Second and third gear are chosen by sliding a gear cluster along its shaft. A fork has to link the cluster to a 12 mm shift rail that runs parallel, 101 mm from the shaft's axis.

The cluster's groove is 8.4 mm wide, its floor has 25 mm radius, and the lower of its two walls reaches 31 mm. The cluster turns at up to 1,030 rpm. It slides 14.5 mm each way from neutral, moved by about 60 N from the driver's hand.

Look along the shaft, with the line from shaft to rail as reference. Another 12 mm rail passes 79 mm along this line and 22 mm to one side. On the other side a turning hub of 20 mm radius has its centre 40 mm along and 52 mm out. The fork must go onto the groove from the side, and must not tilt on its rail. Gear oil; 200 a year.

At 60 N the fork is lightly loaded, so fit and clearance shape it. A flat plate is enough; I laser-cut it from C45, 8 mm thick, which leaves 0.4 mm of play in the groove.

The jaw is a half circle of 25.4 mm radius. It clears the groove's floor by 0.4 mm and overlaps the lower wall by 5.6 mm. Its arms end 5 mm past the shaft's axis with parallel sides, so the fork slips on from the side.

Behind the jaw the plate narrows from 68 mm to a 24 mm arm, which takes it round the turning hub. The half width of 12 mm also passes the other rail, whose surface is 16 mm from the centreline.

The rail goes through a 12 mm hole. A 4 mm cross hole along the arm takes a pin through fork and rail. Lying in that direction, the pin keeps the thin plate from tilting.

The part in OpenSCAD (millimetres):

```openscad
// Top shift fork.

$fn = 96;

FORK_L = [82, 101];
FORK_T = 8;
FORK_HEAD = 24;
FORK_PIN_D = 4;
GROOVE_R = 25;
COLLAR_R = 31;
RAIL_D = 12;

k = 1;
eps = 0.01;

jaw = GROOVE_R + 0.4;
back = COLLAR_R + 3;
head = FORK_HEAD / 2;

// Each corner is [x, y, fillet radius].
side = [
    [-5, back, 3],
    [18, back, 16],
    [44, head, 25],
    [FORK_L[k] + head, head, 10]
];

function unit(v) = v / norm(v);
function xy(p) = [p[0], p[1]];

// A profile that is the same at both ends, from its upper half.
function both_ends(half) = concat(
    half,
    [for (i = [len(half) - 1 : -1 : 0]) [half[i][0], -half[i][1], half[i][2]]]
);

// The arc that rounds corner p between its two neighbours.
function fillet(before, p, after, steps = 32) =
    let (
        a = unit(xy(before) - xy(p)),
        b = unit(xy(after) - xy(p)),
        half = acos(a * b) / 2,
        r = p[2],
        centre = xy(p) + unit(a + b) * r / sin(half),
        start = xy(p) + a * r / tan(half) - centre,
        from = atan2(start[1], start[0]),
        sweep = sign(cross(b, a)) * (180 - 2 * half)
    )
    [for (i = [0 : steps])
        centre + r * [cos(from + sweep * i / steps), sin(from + sweep * i / steps)]];

module outline(points) {
    n = len(points);
    polygon([
        for (i = [0 : n - 1])
            each fillet(points[(i + n - 1) % n], points[i], points[(i + 1) % n])
    ]);
}

module fork() {
    difference() {
        linear_extrude(FORK_T)
            difference() {
                outline(both_ends(side));
                hull()
                    for (x = [-20, 0])
                        translate([x, 0])
                            circle(jaw, $fn = 192);
                translate([FORK_L[k], 0])
                    circle(d = RAIL_D);
            }

        // Pin hole, through the rail bore and out of the head
        translate([FORK_L[k], 0, FORK_T / 2])
            rotate([0, 90, 0])
                cylinder(d = FORK_PIN_D, h = 2 * (head + FORK_PIN_D), center = true);
    }
}

fork();
```
